- Holds a removable pair of cutting jaws in an aluminium fork. Needed: 1,500 a year.
- Datum: mid-height of the fork, which is 17.15 mm wide. The jaw set in it is 17 mm thick, so the fork must never be squeezed.
- Lower cheek: 8 H7 hole, with a 13 mm counterbore 2.5 mm deep from its outer face, 18 mm below the datum.
- Jaw set: 8 H7 bore in hardened steel, which swings on the pin.
- Upper cheek: 6 H7 hole, outer face 18 mm above the datum.
- Thrust on the pin: 1,030 N, across its axis, at every cut.
- A user takes it out downwards with common hand tools, and greases it. It must not work loose on a robot.
- Room: 23 mm below the datum, because a moulding passes there, and 35 mm above.

Clamping across the fork would pinch the jaws, so the pin clamps one cheek only. It is stepped: a 7.96 mm shank ends exactly at the upper cheek's inner face, and a 5.96 mm spigot goes on into it. An M5 lock nut pulls that shoulder against the cheek. Under it lies a toothed washer, 10 mm across and 0.6 mm thick, because the nut alone would have at most 1 mm of seat round the 6 mm hole. The head stands 0.5 mm clear of its counterbore, so the lower cheek is never pulled.

The jaws rub on the shank. It is therefore 42CrMo4, turned, induction hardened and ground together with the spigot. Even with the whole 1,030 N at mid-span between cheek centres 25 mm apart, bending is 6.4 N m over 49.5 mm³, or 130 MPa.

Grinding can't leave a sharp corner where the spigot meets the shoulder. A wheel's radius of 0.2 mm there would ride on the edge of the 6 mm hole, which has only 0.02 mm of room a side, and hold the shoulder off the cheek. The spigot's root therefore has an undercut 1 mm wide and 0.25 mm deep. Its 0.2 mm radii end 0.05 mm inside the spigot's surface, so they clear the hole's edge even where the thrust presses the spigot against the wall. Half the thrust, 515 N, at 4.7 mm, which is half the upper cheek's thickness, bends it there with 2.43 N m over 16.0 mm³, or 152 MPa, which this steel bears.

A 3.9 mm neck separates spigot and thread. The 11 mm head has a 1.6 mm screwdriver slot, so it can be held while the nut turns. It ends 20 mm below the datum, clear of the moulding.

The model, in build123d:

```python
"""Pivot pin. z = 0 is the face under the head; the thread points to +z."""

from math import radians, tan
from build123d import *

CHEEKS = 36
FORK_W = 17.15
PIVOT_D, SPIGOT_HOLE = 8, 6  # in the lower and in the upper cheek
HEAD_SEAT_DEPTH = 2.5
LEAD = 0.5  # lead-in chamfers
THREAD_LEAD = 0.75  # chamfer on an outside thread, in pitches
PIN_D, PIN_SPIGOT_D, PIN_SPIGOT_L, PIN_BREAK = PIVOT_D - 0.04, SPIGOT_HOLE - 0.04, 6.5, 0.15
PIN_THREAD_D, PIN_PITCH, PIN_THREAD_L = 5, 0.8, 9
PIN_UNDERCUT_L, PIN_UNDERCUT_DEPTH, PIN_UNDERCUT_R = 1, 0.25, 0.2  # at the spigot's root, so that the shoulder seats flat
PIN_NECK_D, PIN_NECK_L, PIN_CENTRE = 3.9, 2, 1.5
PIN_HEAD_D, PIN_HEAD_H, PIN_HEAD_CLEAR, PIN_SLOT_W, PIN_SLOT_DEPTH = 11, 4, 0.5, 1.6, 1.8
PIN_Z = HEAD_SEAT_DEPTH - PIN_HEAD_CLEAR - CHEEKS / 2
PIN_SHANK_L = FORK_W / 2 - PIN_Z
PIN_L = PIN_SHANK_L + PIN_SPIGOT_L + PIN_NECK_L + PIN_THREAD_L
UP, DOWN = (Align.CENTER, Align.CENTER, Align.MIN), (Align.CENTER, Align.CENTER, Align.MAX)

with BuildPart() as pin:
    Cylinder(PIN_HEAD_D / 2, PIN_HEAD_H, align=DOWN)
    chamfer(pin.edges().sort_by(Axis.Z)[0], LEAD)
    Cylinder(PIN_D / 2, PIN_SHANK_L, align=UP)
    chamfer(pin.edges().sort_by(Axis.Z)[-1], PIN_BREAK)
    Cylinder(PIN_SPIGOT_D / 2, PIN_SHANK_L + PIN_SPIGOT_L, align=UP)
    chamfer(pin.edges().sort_by(Axis.Z)[-1], LEAD)
    with BuildSketch(Plane.XZ) as undercut:
        with Locations((PIN_SPIGOT_D / 2 - PIN_UNDERCUT_DEPTH, PIN_SHANK_L)):
            Rectangle(2 * PIN_UNDERCUT_DEPTH, PIN_UNDERCUT_L, align=(Align.MIN, Align.MIN))
        fillet(undercut.vertices().group_by(Axis.X)[0], PIN_UNDERCUT_R)
    revolve(axis=Axis.Z, mode=Mode.SUBTRACT)
    Cylinder(PIN_NECK_D / 2, PIN_L, align=UP)
    with Locations((0, 0, PIN_L)):
        Cylinder(PIN_THREAD_D / 2, PIN_THREAD_L, align=DOWN)
    chamfer(pin.faces().sort_by(Axis.Z)[-1].edges(), THREAD_LEAD * PIN_PITCH)
    with Locations((0, 0, PIN_L)):
        Cone(0, PIN_CENTRE * tan(radians(30)), PIN_CENTRE, align=DOWN, mode=Mode.SUBTRACT)
    with Locations((0, 0, -PIN_HEAD_H)):
        Box(2 * PIN_HEAD_D, PIN_SLOT_W, PIN_SLOT_DEPTH, align=UP, mode=Mode.SUBTRACT)

result = pin.part
```
